A crank at a robot's shoulder turns through 150° and pulls a link that moves the upper arm, with 9.3 kN m at peak and up to 55 kN in the link. Sideways distances are from the robot's middle plane: the reducer's output, 240 mm across with twelve M16 and a 10 mm dowel on 200 mm, ends 105 mm out; a bearing 80 x 140 x 26 between 2 and 28 mm out joins the crank to the lower arm, whose hub needs the rest of that room within a 166 mm radius; the link's eye, 64 mm wide and centred 76 mm out, swings on a pin 60 mm across in the crank, 465 mm from the axis. When folded to 29.5° from the lower arm, the crank lands on a buffer 454 mm along that arm, its face 112 mm behind the arm's axis and 32 mm out. A second buffer, on an M8 stud 16 mm long, sits under the crank and ends its downward swing on the robot's frame: 350 mm from the axis toward the link's pin, 104 mm below that line and 76 mm out. For zeroing, a 6 mm gauge pin goes into the hub's rim 100 mm out, on the side away from the link's pin and 9.5° below the line through it. Yearly need: 600.

The shape joins a wide hub, a narrow journal and a fork, and it takes shocks. Ductile iron in a sand mould gives all three in one piece and tolerates impact better than grey iron. The pattern is drawn sideways, and with straight walls the rims, the ears and the 60 mm deep pocket beside the web would tear the sand. Those walls therefore lean by at least 2°, which adds up to 4.2 mm of iron at the fork's outer face. But for the horn on the inner ear, the outsides all narrow toward the robot's middle plane, so the mould parts along the crank's outer edge. The draft would also tilt the seat of the second buffer, so that seat is milled flat. The fork's slot lies across that draw and comes from a core, so its faces get no draft and stay 68 mm apart. The same core leaves the rough holes for the pin. It also runs on over the horn up to the parting, because the horn juts out past the outer ear and would tear the sand there.

The hub is a hollow bell. It is wide at the reducer, where a 5 mm deep recess centres it on the output, and it narrows to the 80 mm journal inside the lower arm's hub. From there a 16 mm web with rims runs to the fork. The rims matter because the link pulls to one side of the web.

The fork's slot is 68 mm wide, 2 mm clear of the link's eye on each side. Each ear is 24 mm thick with at least 32 mm of iron around the bore, so 55 kN gives 55,000 / (4 x 32 x 24) = 18 MPa. Both ears are bored in line for the pin. A horn on the inner ear has a flat that meets the buffer squarely along the crank. Sideways its draft leaves 0.8 mm over the horn's 23 mm, which the buffer takes up.

The part in FreeCAD (millimetres):

```python
"""Crank. The origin is on the shoulder axis in the robot's middle plane; out is -x, and y runs to the link's pin."""

import math
import FreeCAD as App
import Part
from FreeCAD import Vector

CRANK_L = 465
LINK_X = -76
LEAN = 63
PITCH = 5
TAIL_DROP = 9.5  # the link's upper pivot lies so many degrees under the upper arm's line, run on behind the elbow
STOCK = 3  # on the machined faces of castings
DRAFT = 2  # degrees, on cast walls along x; the outsides narrow toward the middle plane
SNUG = 0.01
DOWEL = (10, 24)
ZERO_PIN = 6  # each axis but the first is zeroed where gauge pins in its two links stand in line
SIDES = (1, -1)
BUFFER_D, BUFFER_H = 44, 30
CRANK_BUFFER_Y = 350
CRANK_BUFFER_Z = -104
HUB_X = 105
SHOULDER_CARRIER_D = 240
SHOULDER_CARRIER_PCD = 200
EAR_X = -28
BUFFER_SEAT = 82
FOLD_STOP, HORN_LAND = 2, (366, 474)  # degrees that the crank closes on the lower arm, from the pose below, until the horn meets its buffer; the horn's land, along the lower arm
CLEVIS_R, CLEVIS_OUT, CLEVIS_IN, PIVOT_D = 67, 58, 34, 60
CRANK_JOURNAL_D, CRANK_BEARING_W = 80, 26  # bearing 6216
CRANK_BEARING_X = EAR_X + CRANK_BEARING_W
CRANK_SHOULDER_R = 48
X, Y, Z = Vector(1, 0, 0), Vector(0, 1, 0), Vector(0, 0, 1)


def shaft_for(bearing_d):
    """k5"""
    return bearing_d + SNUG


def polar(r, angle):
    return r * math.cos(math.radians(angle)), r * math.sin(math.radians(angle))


def outline(points, grow=0):
    """The wire through corners (u, v) or (u, v, radius), offset outward by grow."""
    if sum(a[0] * b[1] - a[1] * b[0] for a, b in zip(points, [*points[1:], points[0]])) < 0:
        points = points[::-1]
    at, arcs = [Vector(p[0], p[1], 0) for p in points], []
    for k, p in enumerate(at):
        r = points[k][2] if len(points[k]) > 2 else 0
        a = (at[k - 1] - p).normalize()
        b = (at[(k + 1) % len(at)] - p).normalize()
        middle = (a + b).normalize()
        half = a.getAngle(b) / 2
        shift = grow if b.cross(a).z > 0 else -grow  # inner corners move the other way
        p = p - middle * (shift / math.sin(half))
        if r:
            r += shift
            run = r / math.tan(half)
            arcs.append((p + a * run, p + middle * (r / math.sin(half) - r), p + b * run))
        else:
            arcs.append((p,))
    edges = []
    for arc, after in zip(arcs, arcs[1:] + arcs[:1]):
        if len(arc) > 1:
            edges.append(Part.Arc(*arc).toShape())
        if (arc[-1] - after[0]).Length > 1e-6:
            edges.append(Part.LineSegment(arc[-1], after[0]).toShape())
    return Part.Wire(edges)


def on_x(x, wire):
    """A sketch in y and z."""
    place = App.Placement(Vector(x, 0, 0), App.Rotation(Vector(1, 1, 1), 120))
    return wire.transformed(place.toMatrix())


def prism(x, points, length, taper=0):
    """A sketch in y and z, extruded along x; it narrows by the taper."""
    if not taper:
        return Part.Face(on_x(x, outline(points))).extrude(X * length)
    grow = -abs(length) * math.tan(math.radians(taper))
    return Part.makeLoft([on_x(x, outline(points)), on_x(x + length, outline(points, grow))], True, True)


def turned(points):
    """Corners (x, r), revolved about x."""
    return Part.Face(outline(points)).revolve(Vector(0, 0, 0), X, 360)


def seat(at, out, d, depth=0, over=STOCK + 1, boss=0, lead=0):
    """The cutter for a round face or bore; boss: the spigot that stays in it"""
    r, b = d / 2, boss / 2
    inner = [(over, b - lead), (0, b - lead), (-lead, b)] if boss else [(over, 0)]
    outer = [(-lead, r), (0, r + lead), (over, r + lead)] if lead and not boss else [(over, r)]
    tool = turned([*inner, (-depth, b), (-depth, r), *outer])
    return tool.transformed(App.Placement(at, App.Rotation(X, out)).toMatrix())


def hole(at, out, d, depth):
    return Part.makeCylinder(d / 2, depth + 1, at - out * depth, out)


def crank_casting():
    block = prism(-32, [(40, -138), (300, -106), (300, 53), (60, 66)], 29 - HUB_X, -DRAFT)
    block = block.makeFillet(6, [e for e in block.Edges if e.BoundBox.YLength > 200])

    clevis = prism(LINK_X + CLEVIS_OUT + 1.5,
                   [(270, -110), (322, CRANK_BUFFER_Z), (385, CRANK_BUFFER_Z, 100), (CRANK_L + CLEVIS_R, -72, CLEVIS_R - 2),
                    (CRANK_L + CLEVIS_R, 74, CLEVIS_R - 2), (345, 44, 60), (270, 56)],
                   -2 * CLEVIS_OUT - 3, -DRAFT)
    clevis = clevis.makeFillet(4, [e for e in clevis.Edges if e.BoundBox.XLength < 0.01 and e.CenterOfMass.y > 271])
    for wedge in ([(-32, 260), (0, 260), (0, 400), (-32, 305)],
                  [(-108, 260), (-150, 260), (-150, 350), (-116, 272), (-108, 271)]):
        clevis = clevis.cut(Part.Face(outline(wedge)).extrude(Z * 200).translated(Z * -120))
    crank = block.fuse(clevis).removeSplitter()

    folded = App.Rotation(X, TAIL_DROP - PITCH - FOLD_STOP - LEAN)
    land = [folded.multVec(Vector(0, BUFFER_SEAT + BUFFER_H, z)) for z in HORN_LAND]
    horn = prism(LINK_X + CLEVIS_IN, [(400, 40), *((p.y, p.z, 6) for p in land), (502, 35)],
                 CLEVIS_OUT - CLEVIS_IN - 1, DRAFT)  # the horn that meets the lower arm's buffer
    crank = crank.fuse(horn).removeSplitter()

    crank = crank.cut(prism(LINK_X - CLEVIS_IN, [(175, 80), (390, -22, 30), (402, -130), (600, -130), (600, 80)], 2 * CLEVIS_IN))
    crank = crank.cut(prism(-140, [(168, -104, 12), (310, -86, 12), (366, -72, 12), (362, -30, 12), (210, 42, 12), (168, 44, 12)], 92, DRAFT))
    crank = crank.removeSplitter()

    hub = turned([(-HUB_X - 5, 0), (-HUB_X - 5, 157, 3), (-88, 156, 8), (-80, 136, 12), (-58, 118, 14), (-50, 92, 14), (-31, 78, 3), (-31, CRANK_SHOULDER_R + 1),
                  (EAR_X + 2, CRANK_SHOULDER_R), (EAR_X + 2, CRANK_JOURNAL_D / 2 + STOCK + 1), (CRANK_BEARING_X + 2, CRANK_JOURNAL_D / 2 + STOCK), (CRANK_BEARING_X + 2, 0)])
    crank = crank.fuse(hub).removeSplitter()
    crank = crank.cut(turned([(-150, 0), (-150, 116), (-HUB_X - STOCK, 115), (-HUB_X - STOCK, 72), (-62, 56, 12), (-54, 0)]))
    crank = crank.cut(Part.makeCylinder(26, 160, Vector(-150, CRANK_L, 0), X))
    return crank.removeSplitter()


CRANK_BUFFER = Vector(LINK_X, CRANK_BUFFER_Y, CRANK_BUFFER_Z)
journal_end = Vector(CRANK_BEARING_X - 0.5, 0, 0)

seats = [
    # carrier pilot
    seat(Vector(-HUB_X - 5, 0, 0), -X, SHOULDER_CARRIER_D, 5, over=1, lead=1),
    # journal
    seat(journal_end, X, CRANK_JOURNAL_D + 40, CRANK_BEARING_W - 0.5, boss=shaft_for(CRANK_JOURNAL_D), lead=1),
    seat(journal_end, X, CRANK_JOURNAL_D + 14),
    # buffer seat
    seat(CRANK_BUFFER, -Z, BUFFER_D + 4),  # the cast wall leans by its draft
]
for s in SIDES:
    pin = Vector(LINK_X + s * CLEVIS_OUT, CRANK_L, 0)
    seats.append(seat(pin, X * s, 86, over=3))  # pin face
    seats.append(seat(pin, X * s, PIVOT_D, CLEVIS_OUT - CLEVIS_IN + 1, lead=0.5))  # pin bore

# carrier screws, half a pitch off y
holes = [hole(Vector(-HUB_X, *polar(SHOULDER_CARRIER_PCD / 2, 360 * (k + 0.5) / 12)), -X, 16, 26) for k in range(12)]
# carrier dowel
holes.append(hole(Vector(-HUB_X, SHOULDER_CARRIER_PCD / 2, 0), -X, DOWEL[0], DOWEL[1] / 2))
# clamp holes
holes += [hole(Vector(-32, y, z), X, 9, 18) for y, z in ((195, 28), (195, -78), (285, -66))]
# buffer stud
holes.append(hole(CRANK_BUFFER, -Z, 8, 20))
# zero pins
tail = App.Rotation(X, TAIL_DROP)
holes.append(hole(tail.multVec(Vector(-100, -156, 0)), tail.multVec(-Y), ZERO_PIN, 12))

blank = crank_casting()
piece = blank.cut(seats)
piece = piece.cut(holes)

result = piece.removeSplitter()
Part.show(result)
```
